The safety laser scanner at the nose of a driverless carrier needs a support that holds it level and doesn't shake. The scanner weighs 0.45 kg. Its base must sit 85 mm above the floor plate, and it has four M4 threads underneath at x = ±22, y = ±7.

The floor plate offers four M5 threads at x = ±59, y = ±12. Both patterns share one centre, which is the datum, with y towards the rear.

A suspension pivot stands just behind and reaches into the space below the scanner, as far forward as y = 11. Its foot is 74 mm wide and 11 high; above that it is 40 mm wide and 63 high. It stays bolted down when the scanner comes off. The scanner is screwed to the support on the bench, from below. 300 vehicles a year, indoors.

The pivot stands where a solid pedestal would go, so the support is a bridge over it: a hat section of 4 mm sheet, 36 mm wide. The legs are 82 mm apart inside, which clears the 74 mm foot by 4 mm on each side. The bridge's underside is 81 mm up, 18 above the pivot.

Laser-cut S355 with four bends makes it in one piece, with no weld to pull the top out of level. The feet are bent first. Inside radii are 4 mm, one sheet thickness.

The feet reach out to x = ±67. Their 5.5 mm holes at ±59 keep an M5 head nearly 6 mm clear of the bend, so a key goes straight down beside the legs. The top has four 4.5 mm holes, and the open underside leaves room to drive the scanner's screws on the bench. Scanner and stand then go in and out together on four screws.

The part in build123d (millimetres):

```python
"""Scanner stand."""

import math
from build123d import *

CLEARANCE, BASE_T = 25, 10
SOLE = CLEARANCE + BASE_T  # top of the base plate
SHEET = 4
SCANNER_Z = 120
SCANNER_SCREWS = (44, 14)
STAND_Y = -354
STAND_W = 36
STAND_FOOT = 59
CLEAR = {3: 3.4, 4: 4.5, 5: 5.5, 6: 6.6, 8: 9, 10: 11}
Z = Vector(0, 0, 1)
BOTH = (1, -1)


def grid(across, along, at=(0, 0)):
    return [(at[0] + i * across / 2, at[1] + j * along / 2) for i in (BOTH if across else (0,)) for j in (BOTH if along else (0,))]


def holes(points, d, z=0):
    """Through holes along z."""
    with Locations(*[(*p, z) for p in points]):
        Hole(d / 2)


def strip(points, radii, t):
    """Section of bent sheet: points and radii of one face, the metal t thick on its left."""
    p = [Vector(*q) for q in points]
    ways = [(b - a).normalized() for a, b in zip(p, p[1:])]
    lefts = [Z.cross(w) for w in ways]
    mitres = [lefts[0], *((a + b) / (1 + a.dot(b)) for a, b in zip(lefts, lefts[1:])), lefts[-1]]
    q = [a + m * t for a, m in zip(p, mitres)]
    with BuildSketch(mode=Mode.PRIVATE) as section:
        with BuildLine():
            FilletPolyline(*p, radius=radii)
            FilletPolyline(*q, radius=[r - math.copysign(t, a.cross(b).Z) for r, a, b in zip(radii, ways, ways[1:])])
            Line(p[0], q[0])
            Line(p[-1], q[-1])
        make_face()
    return section.sketch


STAND_HOLES = grid(2 * STAND_FOOT, STAND_W - 12, (0, STAND_Y))

h, leg, toe = SCANNER_Z - SOLE - SHEET, 41, STAND_FOOT + 8
with BuildPart() as stand:
    section = strip([(-toe, 0), (-leg, 0), (-leg, h), (leg, h), (leg, 0), (toe, 0)], [2 * SHEET, SHEET, SHEET, 2 * SHEET], SHEET)
    extrude(Plane.XZ * section, amount=STAND_W / 2, both=True)
    holes([(x, y - STAND_Y) for x, y in STAND_HOLES], CLEAR[5])
    holes(grid(*SCANNER_SCREWS), CLEAR[4])

result = stand.part
```
